- It holds three electronics pods round a gloved forearm of 150 to 220 mm girth, and is closed by hand.
- Datum: the arm's axis; first figure toward the thumb, second up. Pod studs, 3.5 mm in diameter, meet the strap's inner face at (30.6, 19.4), (0, 27.0) and (-38.1, 5.9). The strap lies flat there, leaning 25, 0 and -76 degrees.
- The first and third stud are on the strap's centreline; the middle one is 10 mm off it, toward the elbow.
- A connector 5 wide and 13.2 along the strap passes through it at the middle pod, on the centreline.
- Each pod has closed slots 33.6 x 2.3. The ends pass through them with 0.7 mm closure tape on.
- The strap is pulled with 20 N in donning, and with 5 N at most as worn. A non-stretch ply, bonded inside under the pods, takes that pull past the window and the stud holes.
- Sweat, washing; 100 a year.

One length, trimmed only for arms under 170, has to fit girths 70 mm apart and stay snug as the arm moves, so the strap is woven elastic. It is 33 wide and 1.5 thick. With 0.7 of tape that makes 2.2, which still passes the 2.3 slots.

It is cut flat by laser at its unstretched length, then set round a warm form. The setting gives it flats under the pods, joined by bends of 5 mm inside radius, so it doesn't try to roll a pod off the arm. The two ends lap under the forearm, where the closure sits.

The connector passes through a window of 6 x 14.2, 0.5 clear all round. With the offset stud hole beside it, 23.7 mm of width remains at the narrowest section. The stud holes are 3.3 for 3.5 studs, so each pod grips its place, yet the strap can be eased off and drawn out for washing.

CAD program (FreeCAD, mm):

```python
"""Strap."""

import math
import FreeCAD as App
import Part
from FreeCAD import Vector

PAD_Z = 22.8
PAD = 1.0
DOCK_HIGH = 5
STRAP, STRAP_WIDE, STRAP_AHEAD = 1.5, 33, 5
STAY = 0.5
TAPE = 0.7
TAIL_END = 19
HOOK_END = 9.5
SLOT = STRAP + TAPE + 0.1
STUD_HOLE = 3.3
STUD_LONG = 3.3
CENTRE_STUD = -10
RIDE, LAP = SLOT - STAY, STRAP + 2 * TAPE  # a pod's floor, and the strap's outer turn, above its inner face
SEAT_Z = PAD_Z + PAD + DOCK_HIGH - RIDE
CELL_ROLL, CELL_OFF, CELL_ALONG, CELL_AHEAD = 25, 30.5, 19.5, 2  # side pods: lean, distance of the strap under them, and place along it and along the arm
POWER_ROLL, POWER_OFF, POWER_ALONG = -76, 38.4, -3.5
SLOPE_ROLL, SLOPE_OFF = -22, 30
LAP_FLATS = [(215, 29.1, 30), (190, 22.7, 25), (180, 21.6, 30)]
POD_FLATS = [(CELL_ROLL, CELL_OFF, 5), (0, SEAT_Z, 5), (SLOPE_ROLL, SLOPE_OFF, 5), (POWER_ROLL, POWER_OFF, 6)]
TAPE_FLATS, HOOK_FLATS = [*LAP_FLATS, (140, 33.3, 16), (100, 41.4, 6)], [(roll - 360, off + LAP, r + LAP) for roll, off, r in LAP_FLATS[:2]]
STRAP_FLATS = TAPE_FLATS + POD_FLATS + HOOK_FLATS
WINDOW_PLAY = 1
CONTACT_LONG = 13.2
CONTACT_WIDE = 5
CONTACT_ROUND = 1


def pos(x, y, z=0.0):
    """A placement that only moves."""
    return App.Placement(Vector(x, y, z), App.Rotation())


def lean(roll):
    """A placement that only leans by roll about the arm's axis."""
    return App.Placement(Vector(), App.Rotation(Vector(1, 0, 0), -roll))


CENTRE_POD = pos(0, 0, SEAT_Z + RIDE)
CELL_POD = lean(CELL_ROLL) * pos(CELL_AHEAD, CELL_ALONG, CELL_OFF + RIDE)
POWER_POD = lean(POWER_ROLL) * pos(STRAP_AHEAD, POWER_ALONG, POWER_OFF + RIDE)


def on_flat(roll, off, along=0.0):
    """(y, z) on a flat that leans by roll and lies off from the arm's axis."""
    a = math.radians(roll)
    return off * math.sin(a) + along * math.cos(a), off * math.cos(a) - along * math.sin(a)


def meeting(first, second):
    """(y, z) where two flats meet."""
    turn = math.radians(second[0] - first[0])
    return on_flat(*first[:2], (second[1] - first[1] * math.cos(turn)) / math.sin(turn))


def round_arm(flats, lift, start, end):
    """The centre line that lies lift above those flats, from start along the first to end along the last."""
    flats = [(roll, off + lift, r + lift) for roll, off, r in flats]
    return [(*on_flat(*flats[0][:2], start), 0), *((*meeting(a, b), a[2]) for a, b in zip(flats, flats[1:])), (*on_flat(*flats[-1][:2], end), 0)]


STRAP_LINE = round_arm(STRAP_FLATS, STRAP / 2, TAIL_END, HOOK_END)
STUDS = [CELL_POD * pos(STRAP_AHEAD - CELL_AHEAD, 0), CENTRE_POD * pos(STRAP_AHEAD + CENTRE_STUD, 0), POWER_POD]


def course(line, off=0.0):
    """The straights and arcs of a centre line, moved off to its left."""
    points, curves = [Vector(0, y, z) for y, z, _ in line], []
    ways = [(b - a).normalize() for a, b in zip(points, points[1:])]
    left = lambda way: Vector(0, -way.z, way.y) * off
    start = points[0] + left(ways[0])
    for corner, (*_, r), before, after in zip(points[1:], line[1:], ways, ways[1:]):
        turn = before.getAngle(after)
        reach = r * math.tan(turn / 2)
        a, b = corner - before * reach + left(before), corner + after * reach + left(after)
        bulge = (b - a).Length / 2 * math.tan(turn / 4)
        middle = (a + b) * 0.5 + (before - after).normalize() * bulge
        curves += [Part.LineSegment(start, a), Part.Arc(a, middle, b)]
        start = b
    return [*curves, Part.LineSegment(start, points[-1] + left(ways[-1]))]


def band(line, thick):
    """The section of a band along a centre line."""
    one, other = course(line, thick / 2), course(line, -thick / 2)
    curves = [*one, Part.LineSegment(one[-1].EndPoint, other[-1].EndPoint), *other[::-1], Part.LineSegment(other[0].StartPoint, one[0].StartPoint)]
    return Part.Face(Part.Wire([c.toShape() for c in curves]))


def contact_block(high, more=0.0):
    """The connector's two halves, grown by more all round, reaching high down from their plan."""
    wide, long = CONTACT_WIDE + 2 * more, CONTACT_LONG + 2 * more
    block = Part.makeBox(wide, long, high, Vector(-wide / 2, -long / 2, -high))
    return block.makeFillet(CONTACT_ROUND + more, [e for e in block.Edges if e.BoundBox.ZLength > high / 2])


section = band(STRAP_LINE, STRAP)
section.translate(Vector(-STRAP_WIDE / 2, 0, 0))
strap = section.extrude(Vector(STRAP_WIDE, 0, 0))

window = contact_block(STUD_LONG, WINDOW_PLAY / 2).transformed(CENTRE_POD.toMatrix())
hole = Part.makeCylinder(STUD_HOLE / 2, 2 * STUD_LONG, Vector(0, 0, -STUD_LONG))
holes = [hole.transformed((pos(-STRAP_AHEAD, 0) * stud).toMatrix()) for stud in STUDS]

result = strap.cut([window, *holes])
Part.show(result)
```
